Design a servo's top cover, which also mounts it: 100,000 a year; dust, drops. Datum: middle of the case's 35.5 x 15.5 mm rim, x towards the motor, z up.

- Case lip: 33.8 x 13.8 mm, 0.8 high, open at the corners for at least 2.8 mm in from the case's outer faces.
- Screws from below: 1.4 mm, on 32.7 x 12.7, reaching z 3.5.
- Truck: four M3 screws on 42.5 x 7.5, seat at z 5.5.
- Output at (-6.5, 0): 10 x 2.5 mm bearing from z 9.6, outer ring 9.1 inside, 88 N; horn above z 12.9; gear 6.5 in radius, top at z 5.4.
- Stop: 2 mm steel pin, z 5.4 to 7.8, 4.7 from the output's axis, pointing to -x at neutral; must halt 95 degrees each way, 94 N.

| Gear pin | x, y | Dia. | Pin top | Gear top | Gear radius |
|---|---|---|---|---|---|
| A | 6.91, -2.01 | 1 | 11.5 | 9.4 | 4.5 |
| B | 11.63, 1.18 | 1 | 11.3 | 10.1 | 4.7 |
| C | 1.75, 1.60 | 1.5 | 10.5 | 7.5 | 4.9 |

Pin C pushes with 69 N. Beyond 2.7 mm radius, gears A and C rise up to 0.6 mm higher.

Bearing, pin tops and truck mount all meet in this cover, so I mould it in one piece of stiff glass-filled nylon, with 0.8 mm walls and a 1 mm roof. It fits over the case's lip with 0.05 mm a side.

The bearing sits in a 10.01 mm seat. A lip with a 9.1 mm hole covers its outer ring only and ends at z 12.7, clear of the horn.

Three bosses reach down to 0.15 mm above the gears. Their sockets support the pins, and their ends keep the gears in place. They are reamed from the bearing seat, because their positions set the meshes. Ribs across the roof brace A and C.

Two lugs on the side walls end in hollows that match the stop pin's 2 mm head, so its 94 N spreads over a curved face.

The tabs are 2 mm thick and 48 mm long over all, each with a rib up to the wall. Their 3.2 mm holes open to the end. The case screws form their own threads in 1.2 mm pilots.

CAD program (build123d, mm):

```python
"""Top cover. Moulded; the pin sockets are then reamed in a jig that centres on the bearing seat.

Here z counts from the servo's underside; the brief's datum, the case's rim, lies at z 14.5.
"""

import math
from collections import namedtuple
from build123d import *

UP = (Align.CENTER, Align.CENTER, Align.MIN)
DOWN = (Align.CENTER, Align.CENTER, Align.MAX)


def polar(radius, angle, centre=(0, 0)):
    return (centre[0] + radius * math.cos(math.radians(angle)), centre[1] + radius * math.sin(math.radians(angle)))


def level(z):
    return Plane.XY.offset(z)


Teeth = namedtuple("Teeth", "count module shift topped thinned angle", defaults=(0, 0.075, 20))
PINION_1, WHEEL_2 = Teeth(11, 0.2, 0.35), Teeth(46, 0.2, -0.35, 0.05)
PINION_2 = Teeth(11, 0.25, 0.35, 0.05)
PINION_3, WHEEL_4 = Teeth(11, 0.3, 0.2, 0.05, 0.06, 25), Teeth(31, 0.3, -0.2, 0.05, 0.06, 25)
PINION_4, OUTPUT_WHEEL = Teeth(11, 0.4, 0.3, 0, 0.04), Teeth(31, 0.4, -0.3, 0, 0.04)


def centres(pinion, wheel):
    return pinion.module * ((pinion.count + wheel.count) / 2 + pinion.shift + wheel.shift)


def root_d(teeth):
    return teeth.module * (teeth.count - 2.5 + 2 * teeth.shift)


OUTPUT = (-6.5, 0)
ANGLE_C, ANGLE_A, ANGLE_B = 11, -35, 34  # every wheel passes the top cover's walls by 0.4
PIN_C = polar(centres(PINION_4, OUTPUT_WHEEL), ANGLE_C, OUTPUT)
PIN_A = polar(centres(PINION_3, WHEEL_4), ANGLE_A, PIN_C)
PIN_B = polar(centres(PINION_1, WHEEL_2), ANGLE_B, PIN_A)
PIN_D, PIN_C_D = 1.0, 1.5
PIN_A_L, PIN_B_L, PIN_C_L = 10, 6, 14
PIN_A_Z, PIN_B_Z, PIN_C_Z = 16.0, 19.8, 11.0  # pin A goes through to the motor's face
PIN_SLIP = 0.01
END_PLAY, GEAR_GAP = 0.15, 0.4  # under the top cover, and between gears that overlap
HUB_2_TOP = 22.6
PINION_2_T = 2.0
WHEEL_3_Z = HUB_2_TOP + GEAR_GAP
WHEEL_3_T = 1.2
DISH_3_DEPTH = 0.3
WHEEL_4_T = 2.1
DISH_4_STEP = 0.3
WHEEL_4_Z = WHEEL_3_Z - GEAR_GAP - WHEEL_4_T
GEAR_TOP = 19.9
HUB_TOP = 24.1
SPLINE_TOP = 30.7
HORN_SOCKET, HORN_GAP = 3.3, 0.2  # the deepest socket of a 25T horn, and the room under its hub
STOP_D, STOP_H, STOP_R = 2.0, 2.4, 4.7  # the stop pin's head reaches out past the upper bearing, to the top cover's lugs
TRAVEL, OVERTRAVEL, NEUTRAL = 180, 5, 180  # degrees; at neutral the stop pin points to -x
Bearing = namedtuple("Bearing", "bore outside width ring flange flange_t", defaults=(0, 0))
UPPER = Bearing(6, 10, 2.5, 0.45)  # MR106, shielded in the narrow width W2.5 that servos take; the open MR106 has the same sizes
LENGTH, WIDTH, CORNER = 35.5, 15.5, 1.1
RIM = 14.5
DRAFT, INNER_R = 0.5, 0.25
SCREW_EDGE = 1.4
SCREW_L = 18
SCREW_PILOT = 1.2
SCREW_GRID = (LENGTH - 2 * SCREW_EDGE, WIDTH - 2 * SCREW_EDGE, 2, 2)
POST = 2.7
SOCKET_LEAD = 0.15
RIB_T = 0.9
COVER_WALL, ROOF_UNDER, ROOF, BRACE_Z = 0.8, 25.9, 26.9, 24.8
CROWN_D, CROWN_HOLE, CROWN_TOP = 12.0, UPPER.outside - 2 * UPPER.ring, SPLINE_TOP - HORN_SOCKET - HORN_GAP  # its lip touches the outer ring only
TAB_Z, TAB_T, TAB_SPAN, TAB_W = 20.0, 2.0, 48, 14.5
TAB_HOLE, TAB_SLOT, TAB_GRID = 3.2, 1.6, (42.5, 7.5, 2, 2)
SEAT_TOP = HUB_TOP + UPPER.width + 0.1  # the output's end play is 0.1
LUG_X, LUG_Z = (0.7, 3.2), GEAR_TOP + 0.35  # the two end stops, from the output's axis; stalled against one, the pin's head presses with 70 MPa


def room_sketch(z, length, width, post, rounding=0):
    """The inside of a case part: a rectangle less its four corner posts."""
    with BuildSketch(level(z), mode=Mode.PRIVATE) as sketch:
        Rectangle(length, width)
        with GridLocations(LENGTH, WIDTH, 2, 2):
            RectangleRounded(2 * post, 2 * post, post - SCREW_EDGE, mode=Mode.SUBTRACT)
        if rounding:
            fillet([v for v in sketch.vertices() if abs(v.X) > length / 2 - 0.01 or abs(v.Y) > width / 2 - 0.01], rounding)
    return sketch.sketch


def chamber(mouth, end, length, width, post):
    """The same as a solid, from its mouth up to its far end, with draft and rounded corners."""
    lean = (end - mouth) * math.tan(math.radians(DRAFT))
    with BuildPart(mode=Mode.PRIVATE) as room:
        loft([room_sketch(mouth, length, width, post, INNER_R), room_sketch(end, length - 2 * lean, width - 2 * lean, post + lean, INNER_R)], ruled=True)
        fillet(room.edges().group_by(Axis.Z)[-1], INNER_R - 0.05)
    return room.part


COVER_SOCKETS = [(at, d + PIN_SLIP, pin_top + END_PLAY, gear_top + END_PLAY) for at, d, pin_top, gear_top in (
    (PIN_A, PIN_D, PIN_A_Z + PIN_A_L, WHEEL_3_Z + WHEEL_3_T - DISH_3_DEPTH),
    (PIN_B, PIN_D, PIN_B_Z + PIN_B_L, HUB_2_TOP + PINION_2_T),
    (PIN_C, PIN_C_D, PIN_C_Z + PIN_C_L, WHEEL_4_Z + WHEEL_4_T - 2 * DISH_4_STEP))]
reamed = True

spread = (TAB_Z - RIM) * math.tan(math.radians(DRAFT))
inside = (LENGTH - 2 * COVER_WALL, WIDTH - 2 * COVER_WALL)
with BuildPart() as cover:
    with BuildSketch(level(TAB_Z)) as waist:
        RectangleRounded(LENGTH + 2 * spread, WIDTH + 2 * spread, CORNER + spread)
    extrude(waist.sketch, amount=RIM - TAB_Z, taper=DRAFT)
    extrude(waist.sketch, amount=ROOF - TAB_Z, taper=DRAFT)
    fillet(cover.edges().group_by(Axis.Z)[-1], 0.8)
    with Locations((*OUTPUT, ROOF)):
        Cone(CROWN_D / 2, CROWN_D / 2 - 0.2, CROWN_TOP - ROOF, align=UP)

    # two ribbed mounting tabs with open holes
    with BuildSketch(level(TAB_Z)):
        RectangleRounded(TAB_SPAN, TAB_W, 1)
        with GridLocations(*TAB_GRID):
            Circle(TAB_HOLE / 2, mode=Mode.SUBTRACT)
        with GridLocations(TAB_SPAN, *TAB_GRID[1:]):
            Rectangle(TAB_SPAN - TAB_GRID[0], TAB_SLOT, mode=Mode.SUBTRACT)
    extrude(amount=TAB_T)
    with BuildSketch(Plane.XZ):
        foot, head = TAB_SPAN / 2 - 0.6, LENGTH / 2 - COVER_WALL / 2
        Polygon((-foot, TAB_Z + TAB_T), (foot, TAB_Z + TAB_T), (head, TAB_Z + 2 * TAB_T), (-head, TAB_Z + 2 * TAB_T), align=None)
    extrude(amount=RIB_T / 2, both=True)

    # gear chamber and bearing seat
    add(chamber(RIM, ROOF_UNDER, *inside, POST), mode=Mode.SUBTRACT)
    with Locations((*OUTPUT, ROOF_UNDER)):
        Cone(CROWN_D / 2 - 0.15, CROWN_D / 2 - 0.1, ROOF_UNDER - HUB_TOP, align=DOWN)
    with Locations(OUTPUT):
        with Locations((0, 0, HUB_TOP)):
            Cylinder(UPPER.outside / 2 + 0.005, SEAT_TOP - HUB_TOP, align=UP, mode=Mode.SUBTRACT)
            Cone(UPPER.outside / 2 + 0.3, UPPER.outside / 2 + 0.005, 0.5, align=UP, mode=Mode.SUBTRACT)
        with Locations((0, 0, SEAT_TOP)):
            Cylinder(CROWN_HOLE / 2, CROWN_TOP - SEAT_TOP, align=UP, mode=Mode.SUBTRACT)

    # two lugs on the side walls let the bearing pass, and cradle the stop pin's head at each end of its swing
    with BuildSketch(level(ROOF_UNDER)):
        with Locations((OUTPUT[0] + LUG_X[0], 0)):
            Rectangle(LUG_X[1] - LUG_X[0], WIDTH - COVER_WALL, align=(Align.MIN, Align.CENTER))
        with Locations(OUTPUT):
            Circle(UPPER.outside / 2 + 0.03, mode=Mode.SUBTRACT)
    extrude(amount=LUG_Z - ROOF_UNDER, taper=DRAFT)
    with Locations((*OUTPUT, LUG_Z)):
        Cone(UPPER.outside / 2 + 0.3, UPPER.outside / 2, 0.3, align=UP, mode=Mode.SUBTRACT)
        with Locations(*[polar(STOP_R, NEUTRAL + side * (TRAVEL / 2 + OVERTRAVEL)) for side in (-1, 1)]):
            Cylinder(STOP_D / 2, GEAR_TOP + STOP_H + GEAR_GAP - LUG_Z, align=UP, mode=Mode.SUBTRACT)

    # pin sockets, whose ends keep the gears down; ribs brace the two that are loaded most
    with Locations(*[(x, 0, ROOF_UNDER) for x, _ in (PIN_A, PIN_C)]):
        Box(RIB_T, WIDTH - COVER_WALL, ROOF_UNDER - BRACE_Z, align=DOWN)
    for (at, d, floor, mouth), pinion in zip(COVER_SOCKETS, (PINION_3, PINION_2, PINION_4)):
        boss = min(d + 1.6, root_d(pinion)) / 2
        with Locations((*at, ROOF_UNDER)):
            Cone(boss, boss + 0.07, ROOF_UNDER - mouth, align=DOWN)
        if reamed:
            with Locations(Plane((*at, mouth), z_dir=(0, 0, -1))):
                CounterSinkHole(d / 2, d / 2 + SOCKET_LEAD, floor - mouth, counter_sink_angle=90)
    with Locations((0, 0, RIM)), GridLocations(*SCREW_GRID):
        Cone(SCREW_PILOT / 2 + 0.02, SCREW_PILOT / 2 - 0.02, SCREW_L - RIM + 1, align=UP, mode=Mode.SUBTRACT)

result = cover.part
```
